A clear pane guards the front of a laboratory robot and is slid up by hand. It needs a handle. Measure from the middle of the pane's lower edge.

- The pane is 5 mm thick, with two 4.8 mm holes, 90 mm left and right of the middle and 30 mm up. Tapping screws of 4.2 mm, 25 mm long, come from behind.
- A hand pulls with up to 40 N along the pane, perhaps near one end.
- Gloved fingers must fit behind the grip: at least 20 mm.
- With the pane fully up, a fixed cover hangs in front of it. The handle must stay within 80 mm of the lower edge, and within 45 mm of the pane's face.
- It is the part that users touch most, so no sharp edges.
- 200 a year, with no money for a mould.

With 200 a year and no mould, I sinter the handle in PA12 and paint it. Bar and posts come out as one piece.

The grip is a round bar, 14 mm thick and 240 mm long, with its ends rounded at 3 mm. Its axis stands 28 mm off the pane, which leaves 21 mm for fingers and keeps the front 35 mm from the pane's face. Two 12 mm posts meet the pane's holes.

A pull of 40 N at the very end of the bar puts 40 × 210 / 180 = 47 N on the nearer post, so its root sees 47 × 28 = 1,320 N mm. With the screw hole taken off, that makes about 8 MPa, which is low for PA12.

Each post has a 3.3 mm pilot hole, 21 mm deep, so the screw holds over 20 mm of plastic. The hole ends at the back of the bar and leaves the grip whole.

CAD program (build123d, mm):

```python
"""Shield handle."""

import math
from build123d import *

CUT = Mode.SUBTRACT
LEFT = (-1, 0, 0)
FRONT = (0, -1, 0)
SIDES = (-1, 1)
FASCIA_TOP = 120
LEAN = 11
PANE_T = 5
PANE_FOOT = -292
HANDLE_W, HANDLE_HALF, HANDLE_D, HANDLE_OFF, HANDLE_POST = 30, 120, 14, 28, (90, 12)
SHIELD = Location((0, PANE_FOOT, FASCIA_TOP + PANE_T / 2 * math.sin(math.radians(LEAN))), (LEAN, 0, 0))


def both(half):
    return -half, half


def facing(at, way):
    """The place of a screw or tool whose shank points along way."""
    return Plane(origin=at, z_dir=-Vector(way)).location


class Screws:
    """Like fasteners: kind, diameter, length, the way the shanks point, and where the heads bear. mirrored: on the left too."""
    sets = []
    STANDARD = {"Cap screw": "ISO4762 M", "Button screw": "ISO7380 M", "Countersunk screw": "ISO10642 M", "Set screw": "ISO4026 M", "Tapping screw": "TAPPING ", "Dowel": "ISO2338 ",
                "Diamond pin": "", "Spring pin": "", "Thumb screw": ""}

    def __init__(self, kind, d, length, way, seats, body="frame", mirrored=False, within=None):
        self.kind, self.d, self.length, self.body = kind, d, length, body
        self.name, self.bought = f"{kind} {d}x{length}", f"{self.STANDARD[kind]}{d}x{length}"
        self.local = [facing(seat, way) for seat in seats]
        if mirrored:
            self.local += [facing((-x, y, z), (-way[0], way[1], way[2])) for x, y, z in seats]
        self.places = [within * place for place in self.local] if within else self.local
        first = sum(len(other.places) for other in self.sets if other.name == self.name)
        self.copies = [f"{self.name}-{first + k + 1}" for k in range(len(self.places))]
        self.sets.append(self)


CAP, BUTTON, SUNK, SET, TAPPING, DOWEL, DIAMOND_PIN, SPRING_PIN, THUMB = Screws.STANDARD
HANDLE_SCREWS = Screws(TAPPING, 4.2, 25, FRONT, [(HANDLE_POST[0], PANE_T / 2, HANDLE_W)], "shield", mirrored=True, within=SHIELD)


def outline(points):
    """A closed sketch through points (u, v) or (u, v, corner radius)."""
    ends = []
    for k, point in enumerate(points):
        before, at, after = (Vector(*p[:2]) for p in (points[k - 1], point, points[(k + 1) % len(points)]))
        radius = point[2] if len(point) > 2 else 0
        a, b = (before - at).normalized(), (after - at).normalized()
        half = math.acos(max(-1, min(1, a.dot(b)))) / 2
        if radius:
            reach = radius / math.tan(half)
            ends.append((at + a * reach, at + (a + b).normalized() * (radius / math.sin(half) - radius), at + b * reach))
        else:
            ends.append((at, None, at))
    edges = []
    for k, (start, middle, end) in enumerate(ends):
        if (start - ends[k - 1][2]).length > 1e-6:
            edges.append(Edge.make_line(ends[k - 1][2], start))
        if middle:
            edges.append(Edge.make_three_point_arc(start, middle, end))
    return Face(Wire(edges))


def rounds(axis, reach, d, centres, mode=Mode.ADD):
    """Cylinders along an axis from reach[0] to reach[1], at centres given in (y, z) for X, (x, z) for Y or (x, y) for Z."""
    low = min(reach)
    places = [{"X": facing((low, u, v), LEFT), "Y": facing((u, low, v), FRONT), "Z": Pos(u, v, low)}[axis] for u, v in centres]
    with Locations(*places):
        Cylinder(d / 2, max(reach) - low, align=(Align.CENTER, Align.CENTER, Align.MIN), mode=mode)


def sink(places, profile):
    """Cuts a stepped hole, given as a half section, at each place."""
    tool = Solid.revolve(Plane.XZ * outline(profile), 360, Axis.Z)
    with Locations(*places):
        add(tool, mode=CUT)


def plain_section(d, depth):
    return [(0, 0), (d / 2, 0), (d / 2, -depth), (0, -depth)]


face, (x, d) = -PANE_T / 2, HANDLE_POST
with BuildPart() as handle:
    rounds("X", both(HANDLE_HALF), HANDLE_D, [(face - HANDLE_OFF, HANDLE_W)])
    fillet(handle.edges().filter_by(GeomType.CIRCLE), 3)
    rounds("Y", (face - HANDLE_OFF, face), d, [(side * x, HANDLE_W) for side in SIDES])
    sink(HANDLE_SCREWS.local, plain_section(3.3, HANDLE_SCREWS.length + 1))

result = handle.part
```
